A robot lifts racks on pairs of short struts that straighten from 43 to 79 degrees, and four of those struts per robot, 6,000 a year, are this part. It joins a 20 mm pivot shaft to a 25 mm knee shaft, 100 mm apart and parallel, through dry flanged bushes of 23 and 28 mm outside diameter with 15 mm sleeves, 1.5 mm flanges on one face and a 1.5 mm bend radius under the flange. A rack standing off centre while the robot accelerates puts up to 9 kN along it, and neighbouring struts stack closely on the same shafts with 0.2 mm of end play.

The bushes decide more than the bar does. At 9 kN the smaller one sees 9,000 / (20 x 15) = 30 MPa, which a slow PTFE-lined bush takes, so I make the link as thick as the sleeves, 15 mm. The 32 mm waist then has only 9,000 / (32 x 15) = 19 MPa.

The eyes are 40 and 46 mm across and leave 8.5 and 9 mm round the bores, to hold the pressed bushes without spreading.

It is cut by laser from S355 plate. The faces are ground, because links stack on the shafts and errors of thickness would eat the 0.2 mm of end play. Boring comes after that, so both holes stand square to the ground faces. On the flange side each bore has a 1.7 mm chamfer, which clears the bend under the bush's flange and lets it seat flat. Zinc plating finishes it, with both bores plugged: 0.008 mm of zinc on their walls would narrow them by 0.016 mm, and the pressed bushes could then pinch their shafts.

The part in build123d (millimetres):

```python
"""Link."""

from math import asin, cos, degrees, radians, sin
from build123d import *

LINK = 100
LINK_T = 15
PIVOT_D = 20
KNEE_D = 25
BUSH_WALL = 1.5
BUSH_CHAMFER = 1.7
TUBE_D = 38
TUBE_AT = 48
TUBE_SCREWS = 62
TUBE_EAR = 22
CLEAR = {3: 3.4, 4: 4.5, 5: 5.5, 6: 6.6, 8: 9, 10: 11}


def polar(r, angle, x=0, y=0):
    return (x + r * cos(radians(angle)), y + r * sin(radians(angle)))


def grid(dx, dy, x=0, y=0):
    """The corners of a rectangle about (x, y); two points if one side is 0."""
    return [(x + u, y + v) for u in sorted({-dx / 2, dx / 2}) for v in sorted({-dy / 2, dy / 2})]


def rounded(points):
    """A face through corners (x, y) or (x, y, radius)."""
    area = sum(a[0] * b[1] - b[0] * a[1] for a, b in zip(points, points[1:] + points[:1]))
    with BuildSketch() as shape:
        Polygon(*[p[:2] for p in (points if area > 0 else points[::-1])], align=None)
        for x, y, *radius in points:
            if radius:
                fillet(shape.vertices().sort_by_distance((x, y, 0))[0], radius[0])
    return shape.sketch


def dog_bone(length, r0, r1, waist):
    """Two eyes on the x axis, blended into a bar."""
    with BuildSketch() as shape:
        Circle(r0)
        with Locations((length, 0)):
            Circle(r1)
        Rectangle(length, waist, align=(Align.MIN, Align.CENTER))
        fillet([v for v in shape.vertices() if abs(abs(v.Y) - waist / 2) < 0.01], 20)
    return shape.sketch


def symmetric(half):
    """An outline from its right half."""
    return rounded(half + [(-p[0], *p[1:]) for p in half[::-1]])


LINK_BAR = dict(length=LINK, eyes=(20, 23), waist=32, bores=(PIVOT_D + 2 * BUSH_WALL, KNEE_D + 2 * BUSH_WALL), thickness=LINK_T, lead_in=BUSH_CHAMFER)


def bar_side(length, eyes, waist, ears):
    with BuildSketch() as side:
        add(dog_bone(length, *eyes, waist))
        if ears:
            with Locations((TUBE_AT, 0)):
                add(tube_flange_outline())
    return side.sketch


def eye_bar(length, eyes, waist, bores, thickness, lead_in=0.5, ears=()):
    with BuildPart() as bar:
        extrude(bar_side(length, eyes, waist, ears), thickness)
        for x, d in zip((0, length), bores):
            with Locations((x, 0, thickness)):
                CounterSinkHole(d / 2, d / 2 + lead_in, counter_sink_angle=90)
        if ears:
            with Locations(*ears):
                Hole(CLEAR[10] / 2)
    return bar.part


def tube_flange_outline():
    """An oval flange for a cross tube, with an ear for each screw; this link has none."""
    land, ear = TUBE_D / 2 + 5, TUBE_EAR / 2
    angle = degrees(asin((land - ear) / (TUBE_SCREWS / 2)))
    with BuildSketch() as oval:
        Circle(land)
        with Locations(*grid(0, TUBE_SCREWS)):
            Circle(ear)
        add(symmetric([polar(ear, -angle, 0, -TUBE_SCREWS / 2), polar(land, -angle), polar(land, angle), polar(ear, angle, 0, TUBE_SCREWS / 2)]))
    return oval.sketch


result = eye_bar(**LINK_BAR)
```
